A push handle on a robot's shoulder ends in two legs, and this piece ties the right one to an aluminium deck. Measured from the deck's top and the robot's axis, the leg is a bar 16 mm wide and 28 high, centred at height 85. Its inner face is 127 mm to the right, it starts 82 mm behind the axis, and it has M6 threads 92 and 120 behind. The deck has an M5 nut 140.5 to the right and 68 behind, reached only from straight above through a 12 mm hole. The grip lies 244 behind the axis and takes 300 N down or 150 N forward, shared by both legs. The yearly need is 600.

The single deck screw must be reachable from above, so the foot lies ahead of the leg's end, under the access hole. The rest is an upright plate along the leg's inner face, with two 6.6 mm holes for its bolts.

The plate stands on two toes, 36 to 47 and 89 to 122 mm behind the axis. Pressed down with 150 N, the leg tips the bracket on its rear toe, and the screw holds 150 × (244 − 122) / (122 − 68) = 339 N. In the foot, 36 mm wide and 3 mm thick, that makes 339 × 15 / 54 = 94 MPa. Steel S235 yields at 235, so even the whole 300 N on one leg is held.

Laser cutting and one bend make it, with zinc plating after. The foot's hole is 6.6 mm for an M5 screw, which leaves play for lining up.

CAD program (OpenSCAD, mm):

```openscad
// Handle bracket right.

$fn = 96;
eps = 0.01;

CLEAR_6 = 6.6;  // clearance hole
HANDLE_X = 135;
HANDLE_Z = 1129;
HANDLE_W = 16;
HANDLE_ROOT = 82;
HANDLE_FOOT = [140.5, 68];
HANDLE_BOLTS = [92, 120];
HANDLE_TOES = [36, 122];
TOP_Z = 1040;
DECK_T = 4;
TOP_TOP = TOP_Z + DECK_T;

x = HANDLE_FOOT[0];
y = HANDLE_FOOT[1];
front = HANDLE_TOES[0];
rear = HANDLE_TOES[1];
web = HANDLE_X - HANDLE_W / 2;
top = HANDLE_Z + 14 - TOP_TOP;
nose = HANDLE_BOLTS[1] + 10;

sheet = 3;
corner = 6;  // upper corners of the plate and outside of the bend

module plate() {
    slope = atan2(top - 20, HANDLE_ROOT - front);
    difference() {
        union() {
            translate([front, 0]) square([rear - front, 20]);
            hull() {
                polygon([[front, 20], [rear, 20], [nose, top - 28]]);
                translate([nose - corner, top - corner]) circle(corner);
                translate([HANDLE_ROOT + corner * tan(slope / 2), top - corner]) circle(corner);
            }
        }
        // gap around the foot
        translate([y - 21, -eps]) square([42, 10 + eps]);
    }
}

function bend(r, angles) =
    [for (a = angles) [web - sheet + corner + r * cos(a), corner + r * sin(a)]];

module foot() {
    polygon(concat(
        [[web - sheet, 10 + eps]],
        bend(corner, [180:3.75:270]),
        [[x + 10, 0], [x + 10, sheet]],
        bend(corner - sheet, [270:-3.75:180]),
        [[web, 10 + eps]]
    ));
}

mirror([1, 0, 0])
difference() {
    union() {
        translate([web - sheet, 0, 0]) rotate([90, 0, 90]) linear_extrude(sheet) plate();
        translate([0, y + 18, 0]) rotate([90, 0, 0]) linear_extrude(36) foot();
    }
    translate([x, y, -1]) cylinder(d = CLEAR_6, h = sheet + 2);
    for (bolt = HANDLE_BOLTS)
        translate([web - sheet - 1, bolt, HANDLE_Z - TOP_TOP])
            rotate([0, 90, 0]) cylinder(d = CLEAR_6, h = sheet + 2);
}
```
